Inside a carboy's tap, a rising plug opens and shuts the flow and must hold any setting. Heights are from the inlet's axis. The barrel has a 22 mm two-start thread, 6 mm lead, from 16 to 32.2 mm, a bore of 18.9 mm at 7.5 mm, and a funnel into a 10.7 mm throat that begins at -7 mm. The liquid enters between bore and throat, and must reach neither the thread nor, when shut, the throat; O-rings of 15.5 x 2 and 8 x 1.5 mm are in stock. A lever 10 mm wide sits across the plug from 33.2 to 41.5 mm, with a 14.7 mm shank and, at right angles to its arm, two catches 4.9 mm wide from 12.4 to 15 mm. It turns the plug 178° with up to 645 N mm, and pulls off for cleaning. 20,000 a year, in water, ethanol and bleach at 0 to 80 °C.

Turning 178° on a 6 mm lead lifts the plug 3.0 mm. The small O-ring sits in an 8.2 mm groove at -7.5 mm, where the throat squeezes it 17%; it seals radially and needs no closing force. The large ring, in a 15.7 mm groove at 7.5 mm, is squeezed 19% and keeps the thread dry.

The material is PP, injection-moulded with two slides for thread and grooves, then tumbled to clear flash from the grooves. A core from above leaves about 2 mm of wall behind the grooves and a 15 mm bore for the lever's shank.

Two opposite notches, 10.25 mm wide at the bottom, take the lever, so the plug is right from either start of the thread. Each side carries 645 / 18.5, or 35 N, on 29 mm²: 1.2 MPa. The windows for the catches lie between 12 and 15 mm, on the dry side of the large ring.

The part in FreeCAD (millimetres):

```python
"""Plug. Origin where the axes of barrel and inlet meet. The seat O-ring on its tip slides into the throat, and seals there over the lever's last 50 degrees."""

import math

import FreeCAD as App
import Part
from FreeCAD import Vector

STEM_D = 22
STEM_Z = 16
SEAL_R, SEAL_Z, GROOVE_R, STEM_RING = 9.45, 7.5, 7.85, (15.5, 2)
THROAT_R = 5.35
SEAT_Z = -7.5
SEAT_GROOVE_R = 4.1
SEAT_RING = (8, 1.5)
HUB_TOP = 41.5
HUB_BORE = 7.5
CATCH_Z = 15
CATCH_W = 5
CATCH_L = 2.6
LEVER_W = 10
LEVER_Z = 33.2


def rounded(corners, radii):
    """A face on the XZ plane, its corners filleted by the radii."""
    points = [Vector(x, 0, z) for x, z in corners]
    arcs = []
    for i, (point, radius) in enumerate(zip(points, radii)):
        back = (points[i - 1] - point).normalize()
        ahead = (points[(i + 1) % len(points)] - point).normalize()
        half = back.getAngle(ahead) / 2
        reach = radius / math.tan(half)
        middle = (back + ahead).normalize() * (radius / math.sin(half) - radius)
        arcs.append((point + back * reach, point + middle, point + ahead * reach))
    edges = []
    for i, radius in enumerate(radii):
        edges.append(Part.LineSegment(arcs[i - 1][2], arcs[i][0]).toShape())
        if radius:
            edges.append(Part.Arc(*arcs[i]).toShape())
    return Part.Face(Part.Wire(edges))


def trapezium(widths, ys):
    return [(-widths[0] / 2, ys[0]), (widths[0] / 2, ys[0]), (widths[1] / 2, ys[1]), (-widths[1] / 2, ys[1])]


def turned(corners):
    """A solid of revolution about Z, from corners (radius, height) or (radius, height, fillet)."""
    profile = rounded([c[:2] for c in corners], [sum(c[2:]) for c in corners])
    return profile.revolve(Vector(0, 0, 0), Vector(0, 0, 1), 360)


def groove(radius, middle, ring):
    """The two corners at the floor of an O-ring's groove."""
    return [(radius, middle + way * 0.66 * ring[1], 0.3) for way in (-1, 1)]


def plug_bore():
    """The cored inside of the plug."""
    return turned([(0, SEAT_Z), (2.2, SEAT_Z, 1), (2.3, SEAT_Z + 2), (3, SEAT_Z + 4), (3.2, SEAL_Z - 6), (5.6, SEAL_Z - 3), (5.8, SEAL_Z + 2), (HUB_BORE - 0.3, SEAL_Z + 4),
                   (HUB_BORE, HUB_TOP), (0, HUB_TOP)])


hub, land, nose, tip = STEM_D / 2, SEAL_R - 0.25, THROAT_R - 0.5, SEAT_Z - 2.4
seat, stem = groove(SEAT_GROOVE_R, SEAT_Z, SEAT_RING), groove(GROOVE_R, SEAL_Z, STEM_RING)

# Tip, stem, O-ring grooves and thread
plug = turned([(0, tip), (nose - 1.6, tip), (nose, tip + 0.95), (nose, seat[0][1]), *seat, (THROAT_R - 0.2, seat[1][1]), (THROAT_R + 0.2, SEAL_Z - 6.5, 2),
               (land, SEAL_Z - 2.5), (land, stem[0][1]), *stem, (land, stem[1][1]), (land, STEM_Z - 0.7), (hub, STEM_Z + 1), (hub, LEVER_Z),
               (hub - 0.15, HUB_TOP, 0.7), (0, HUB_TOP)])
plug = plug.cut(plug_bore())

# Notches by which the lever drives it: two, so that either start of the thread is right
corners = [Vector(-STEM_D, y, z) for y, z in trapezium((LEVER_W + 0.25, LEVER_W + 0.45), (LEVER_Z, HUB_TOP))]
notches = Part.Face(Part.makePolygon(corners + corners[:1])).extrude(Vector(2 * STEM_D, 0, 0))
plug = plug.cut(notches)

# Windows for the lever's catches, on the dry side of the O-ring
width, height = CATCH_W + 0.6, CATCH_L + 0.4
windows = Part.makeBox(width, STEM_D, height, Vector(-width / 2, -STEM_D / 2, CATCH_Z - height))
plug = plug.cut(windows)

result = plug
Part.show(result)
```
